A litter bin on a mobile robot stands in a shallow cup, which keeps its foot in place while driving. Cleaners lift the bin out by hand many times a day. Drinks leak, and everything gets washed.

Take the bin's axis and the top of the carrier plate as datum. The plate has four M4 threads on an 80 mm radius, at 45° to the robot's axes. On the outboard side it reaches only 90 mm from the axis, so the cup overhangs it.

The bin's foot is 280.4 mm across at the bottom and 281.6 at its top, 61.3 mm higher. There the bin steps out to 291.2 mm, and the cup should lie flush with that. Its underside is raised 6 mm inside a 92 mm radius. A hook higher up lets go after 64 mm of lift; by then the foot must be free as well. A full bin holds 20 kg of litter. 4,000 cups a year.

Wet litter and daily washing suit polypropylene, and a plain drafted cup is an easy injection moulding.

The outside is a cone of 290 mm at the floor that opens by 0.55° a side to 291.2 mm at the rim, flush with the bin. With a 3.2 mm wall the foot has about 1.6 mm of play all round, so it drops in without aiming.

The cup is 64 mm high. The foot stands on a 3.2 mm floor and is clear after 61 mm of lift, just before the hook lets go. The rim stays 0.5 mm below the bin's step, so the weight rests on the floor. The tall wall also stiffens the floor where it overhangs the plate.

Four 5 mm holes take the M4 screws. Their heads lie under the raised middle of the bin. The lower edge is rounded by 5 mm outside and 1.8 mm inside, which keeps the corner's thickness even and easy to wipe.

CAD program (build123d, mm):

```python
"""Bin cup."""

import math
from build123d import *

BIN_R = 145
BIN_DRAFT = 0.55
CUP_H = 64
CUP_WALL = 3.2
CUP_SCREW_R = 80


def level(z):
    return Plane.XY.offset(z)


def rod(plane, d, length, end_d=None):
    """A cylinder or cone from a plane's origin along its normal."""
    return Solid.make_cone(d / 2, end_d / 2, length, plane) if end_d else Solid.make_cylinder(d / 2, length, plane)


def bin_radius(z, inset=0):
    return BIN_R - inset + z * math.tan(math.radians(BIN_DRAFT))


def bin_cone(inset, start, end=800):
    return rod(level(start), 2 * bin_radius(start, inset), end - start, 2 * bin_radius(end, inset))


def cup_screws():
    return [(CUP_SCREW_R * math.cos(math.radians(a)), CUP_SCREW_R * math.sin(math.radians(a))) for a in range(45, 360, 90)]


with BuildPart() as cup:
    add(bin_cone(0, 0, CUP_H))
    fillet(cup.edges().sort_by(Axis.Z)[0], 5)
    add(bin_cone(CUP_WALL, CUP_WALL), mode=Mode.SUBTRACT)
    fillet(cup.edges().filter_by(GeomType.CIRCLE).filter_by_position(Axis.Z, CUP_WALL - 0.1, CUP_WALL + 0.1), 5 - CUP_WALL)
    with Locations(cup_screws()):
        Hole(2.5)

result = cup.part
```
